The underside of a robot's inner arm has two open pockets, from 90 to 170 and from 178 to 255 mm out from the shoulder axis, and they need closing against dust and wiping cloths. Along the flanks their walls are 10 mm thick. The arm is 132 mm wide at the shoulder and 120 at the elbow, 325 mm out. Its underside is flat as far as 125, rises 16 mm by 265, and is flat again. Round covers, 96 mm across at the shoulder and 78 at the elbow, must stay removable on their own. M4 threads wait at 62 (±45 from the centreline), 63 (0), 274 (0) and 325 (±48.5). The cover bears no load, and it hangs over packed food. Make 120 a year.

This is a thin skin that follows a shallow step. I laser-cut it from 1.5 mm 304 sheet, which stands up to wiping, and bend it twice in opposite directions by atan(16/140) = 6.5°, with a 2 mm inside radius.

The outline keeps 4 mm inside the arm's flanks, so no edge stands out past them, and the sheet laps 6 mm over the pockets' walls. It does stand 1.5 mm proud of the underside, where an edge left sharp by the laser can catch a cloth, so the lower edge is brushed to a 0.5 mm round on the flat blank, all the way round. It starts 54 mm from the shoulder, clear of the round cover there. At the elbow a notch of 82 mm diameter goes round the 78 mm cover with 2 mm to spare, and two ears run on beside it to the last pair of screws. Either round cover therefore comes off alone.

Six 4.5 mm holes take the M4 screws. The single ones on the centreline hold down the edges that face the round covers. All six screws are set with threadlocker, as a loose one would drop onto the food.

The bare sheet doesn't keep dust out by itself. Its long edges have no screw for 263 mm, and a bend 1° out leaves them a few tenths of a millimetre off the arm. So a thin bead of neutral silicone is laid on the walls round the two pockets, where the sheet laps them, and the cover is screwed down while the bead is wet. What squeezes out is wiped off. The bead has to be cut before the cover can come off again.

The model, in build123d:

```python
"""Belly cover, as it hangs: x counts from the shoulder axis, z from the arm's top face, 60 mm above the underside at the shoulder."""

import math
from types import SimpleNamespace as Sizes
from build123d import *

INNER_L = 325
J1_RANGE = (-170, 170)
J2_RANGE = (-100, 155)
GAP = 2  # between links
CLEAR = {3: 3.4, 4: 4.5, 5: 5.5, 6: 6.6, 8: 9, 10: 11, 12: 13.5}
CENTRE = ((0, 0),)
GASKET_SET = 0.85


def polar(r, angle):
    return r * math.cos(math.radians(angle)), r * math.sin(math.radians(angle))


def circle_of(d, count, first=0.0, x=0.0):
    """The points of a bolt circle about (x, 0)."""
    return [(x + p[0], p[1]) for p in (polar(d / 2, first + 360 * k / count) for k in range(count))]


def both_sides(*points):
    return [(x, side * y) for x, y in points for side in (-1, 1)]


FOOT_T = 15
FOOT_Z = GAP + FOOT_T
SEAT_SPIGOT = 3
FRAME_80 = dict(frame=80, pilot=70, circle=90, bolt=6, shaft=19, shaft_l=35, key=6, key_l=20, key_end=4, end_bolt=6, washer=24)
FRAME_60 = dict(frame=60, pilot=50, circle=70, bolt=5, shaft=14, shaft_l=30, key=5, key_l=16, key_end=4, end_bolt=5, washer=18)
MOTOR_1, MOTOR_2 = Sizes(**FRAME_80, body=83, brake=0), Sizes(**FRAME_60, body=66, brake=0)
J1 = Sizes(ratio=80, motor=MOTOR_1, x=0, z=FOOT_Z + SEAT_SPIGOT, flange=138, flange_t=12, body=113, depth=45, spigot=90, spigot_h=5, spline=82,
           bolt=6, holes=circle_of(125, 12), output=80, centre=26, out_bolt=10, out_circle=55, out_thread=15, out_ring=68,
           wave_h=16, wave_bore=28, wave_bolt=5, wave_holes=circle_of(45, 4, 45), hub=34, adapter=56, plate=144, plate_t=24,
           arm_depth=60, recess=116, floor=18, heads=76, cover=96, cover_holes=circle_of(86, 4, 45), cap_h=6.5, stop_r=76, stop_d=12, stop_l=60, range=J1_RANGE)
J2 = Sizes(ratio=50, motor=MOTOR_2, x=INNER_L, z=14, flange=107, flange_t=10, body=86, depth=36, spigot=67, spigot_h=6, spline=62.5,
           bolt=5, holes=circle_of(96, 10, 18), output=62, centre=20, out_bolt=8, out_circle=42, out_thread=12, out_ring=53,
           wave_h=12, wave_bore=22, wave_bolt=4, wave_holes=circle_of(35, 4, 45), hub=26, adapter=44, plate=110, plate_t=22,
           arm_depth=44, recess=88, floor=11, heads=58, cover=78, cover_holes=circle_of(68, 4, 45), cap_h=4, stop_r=52, stop_d=10, stop_l=32, range=J2_RANGE)
COVER_T = 1.5
for j in (J1, J2):
    j.face = j.flange_t + j.plate_t  # the motor's face, over the reducer flange's underside
    j.out_z = j.z - j.depth
    j.out_holes, j.out_dowel = circle_of(j.out_circle, 8, 22.5), [(j.out_circle / 2, 0)]
    j.cover_z = -j.arm_depth + COVER_T + GASKET_SET
GROOVE_ROOM = 1
STOP_BEYOND = 0.2
STOP_SOLID = 0.5
BUFFER_L = 3
J2_PIN_ANGLE = -36


def arc_angle(j, length):
    return math.degrees(length / j.stop_r)


J1.groove = [a + way * (STOP_BEYOND + arc_angle(J1, BUFFER_L - GROOVE_ROOM / 2)) for a, way in zip(J1_RANGE, (-1, 1))]
J2.groove = [J2_PIN_ANGLE + J2_RANGE[0] - STOP_BEYOND, J2_PIN_ANGLE + J2_RANGE[1] + STOP_SOLID - arc_angle(J2, GROOVE_ROOM / 2)]
INNER_R1, INNER_R2, KNEES = 66, 60, (125, 265)
BELLY_X, BELLY_INSET, BELLY_R, BELLY_BEND, BELLY_NOTCH, BELLY_NOTCH_R = (54, 333), 4, 6, 2, 82, 3  # notched round the J2 cover
BELLY_HOLES = [*both_sides((62, 45), (INNER_L, 48.5)), (63, 0), (274, 0)]


def disc(d, z0, z1, at=CENTRE, mode=Mode.ADD):
    with Locations(*[(x, y, (z0 + z1) / 2) for x, y in at]):
        Cylinder(d / 2, abs(z1 - z0), mode=mode)


def hole(d, z0, z1, at=CENTRE):
    disc(d, z0, z1, at, Mode.SUBTRACT)


def flank(r1, r2, length):
    """Sine and cosine of the angle by which a link's flanks close in."""
    s = (r1 - r2) / length
    return s, math.sqrt(1 - s * s)


def link_outline(r1, r2, length, z=0.0):
    s, c = flank(r1, r2, length)
    a, b = (r1 * s, r1 * c), (length + r2 * s, r2 * c)
    with BuildSketch(Plane.XY.offset(z)) as outline:
        with BuildLine():
            Line(a, b)
            ThreePointArc(b, (length + r2, 0), (b[0], -b[1]))
            Line((b[0], -b[1]), (a[0], -a[1]))
            ThreePointArc((a[0], -a[1]), (-r1, 0), a)
        make_face()
    return outline.sketch


def link_bay(r1, r2, length, inset, x0, x1, corner, z=0.0):
    """What lies between x0 and x1 of a link's outline drawn in by inset, with round corners."""
    outline = link_outline(r1 - inset, r2 - inset, length)
    with BuildSketch(Plane.XY.offset(z)) as bay:
        add(outline)
        with Locations(((x0 + x1) / 2, 0)):
            Rectangle(x1 - x0, 4 * r1, mode=Mode.INTERSECT)
        fillet([v for v in bay.vertices() if min(abs(v.X - x0), abs(v.X - x1)) < 1e-3], corner)
    return bay.sketch


def side_view(corners):
    """A closed outline in x and z; a third number rounds its corner."""
    with BuildSketch(Plane.XZ) as view:
        Polygon(*[c[:2] for c in corners], align=None)
        for x, z, r in (c for c in corners if len(c) > 2):
            fillet(view.vertices().sort_by_distance((x, z, 0))[0], r)
    return view.sketch


def belly_line(drop, x0, x1):
    """The inner arm's underside from x0 to x1, or a line that far below it."""
    lean = drop * math.tan(math.atan2(J1.arm_depth - J2.arm_depth, KNEES[1] - KNEES[0]) / 2)
    low, high = -J1.arm_depth - drop, -J2.arm_depth - drop
    return [(x0, low), (KNEES[0] + lean, low), (KNEES[1] + lean, high), (x1, high)]


def belly_outline():
    plan = link_bay(INNER_R1, INNER_R2, INNER_L, BELLY_INSET, *BELLY_X, BELLY_R)
    with BuildSketch() as outline:
        add(plan)
        with Locations((INNER_L, 0)):
            Circle(BELLY_NOTCH / 2, mode=Mode.SUBTRACT)
        fillet([v for v in outline.vertices().group_by(Axis.X)[-1] if abs(v.Y) < BELLY_NOTCH / 2], BELLY_NOTCH_R)
    return outline.sketch


# Not drawn: the lower edge's 0.5 round, brushed on the flat blank, and the bead of silicone round the pockets
x0, x1 = BELLY_X[0] - 1, BELLY_X[1] + 1
inner, outer = belly_line(0, x0, x1), belly_line(COVER_T, x0, x1)
tight, wide = BELLY_BEND, BELLY_BEND + COVER_T
with BuildPart() as cover:
    extrude(side_view([outer[0], (*outer[1], wide), (*outer[2], tight), outer[3], inner[3], (*inner[2], wide), (*inner[1], tight), inner[0]]), INNER_R1, both=True)
    extrude(belly_outline(), 2 * J1.arm_depth, both=True, mode=Mode.INTERSECT)
    hole(CLEAR[4], -2 * J1.arm_depth, 0, BELLY_HOLES)

result = cover.part
```
